A rubber bush seals the leads on top of a motor's housing, and this part clamps it down and shields it from knocks. From the common centre (y to the rear), the bush has a pad of 34 x 36 mm, 6.7 mm high, to be squeezed to 6 mm; above the pad stand a 13 x 19 mm tower at (0, -1.5), with 3 mm corners, and a 9 mm round boss at (0, 11), both of which must come through. The housing has M3 threads at (±14, ±13.5) mm, its flat top is 39 mm wide and ends 20.5 mm to the rear, and the cover may overhang those edges by 1 mm; 3,000 a year, in a workshop with oil mist.

Clamping and shielding in one piece calls for a tray, open downward. It is drawn from 1 mm DC01 and painted: 39 × 41 mm, 6.8 mm high, flush with the housing's edges. Drawing wants generous radii, so the corners have 5 mm and the top edge 3 mm; they come out closed, without seams. Oil can still creep in under the skirt and round the window, so it is the squeezed pad that keeps it out of the housing.

Its roof leaves 6 mm for the pad, which gives the 0.7 mm of squeeze. The skirt ends 0.2 mm above the housing, so the screws load the rubber before metal meets metal, and the skirt then limits how far it can be crushed.

The window follows tower and boss with 0.3 mm all round, close enough to hold the bush in place. Four 3.4 mm holes take the screws.

The part in CadQuery (millimetres):

```python
"""Lead cover. A tray drawn from sheet, open downward."""

import cadquery as cq

CLEARANCE = {3: 3.4, 4: 4.5, 5: 5.5}


def corners_of(x, y):
    return [(x, y), (-x, y), (-x, -y), (x, -y)]


DECK_W = 39
LEAD_COVER = (DECK_W, 41, 7)
LEAD_COVER_T, LEAD_COVER_EDGE, LEAD_COVER_CORNER, SKIRT_GAP = 1, 3, 5, 0.2
LEAD_SCREWS = corners_of(14, 13.5)
BUSH_TOWER_Y, BUSH_TOWER = -1.5, (13, 19, 11.5)
BUSH_BOSS_Y, BUSH_BOSS = 11, (9, 9)


def holes(spots, d, start, end):
    """Holes along Z, from start to end."""
    return (
        cq.Workplane("XY", origin=(0, 0, min(start, end)))
        .pushPoints(spots)
        .circle(d / 2)
        .extrude(abs(end - start))
    )


def bush_tower_outline(more=0):
    """The raised part of the lead bush, and the window for it."""
    return (
        cq.Sketch()
        .push([(0, BUSH_TOWER_Y)])
        .rect(BUSH_TOWER[0] + 2 * more, BUSH_TOWER[1] + 2 * more)
        .reset()
        .vertices()
        .fillet(3 + more)
        .reset()
        .push([(0, BUSH_BOSS_Y)])
        .circle(BUSH_BOSS[0] / 2 + more)
        .reset()
        .clean()
    )


def lead_cover_form(less=0):
    """The drawn shape, filled, with its faces set in by less."""
    width, length, height = LEAD_COVER
    return (
        cq.Workplane("XY", origin=(0, 0, SKIRT_GAP))
        .box(
            width - 2 * less,
            length - 2 * less,
            height - less - SKIRT_GAP,
            centered=(True, True, False),
        )
        .edges("|Z")
        .fillet(LEAD_COVER_CORNER - less)
        .faces(">Z")
        .edges()
        .fillet(LEAD_COVER_EDGE - less)
    )


cover = (
    lead_cover_form()
    .cut(lead_cover_form(LEAD_COVER_T))
    .cut(holes(LEAD_SCREWS, CLEARANCE[3], 0, LEAD_COVER[2]))
    .cut(cq.Workplane("XY").placeSketch(bush_tower_outline(0.3)).extrude(LEAD_COVER[2]))
)

result = cover
```
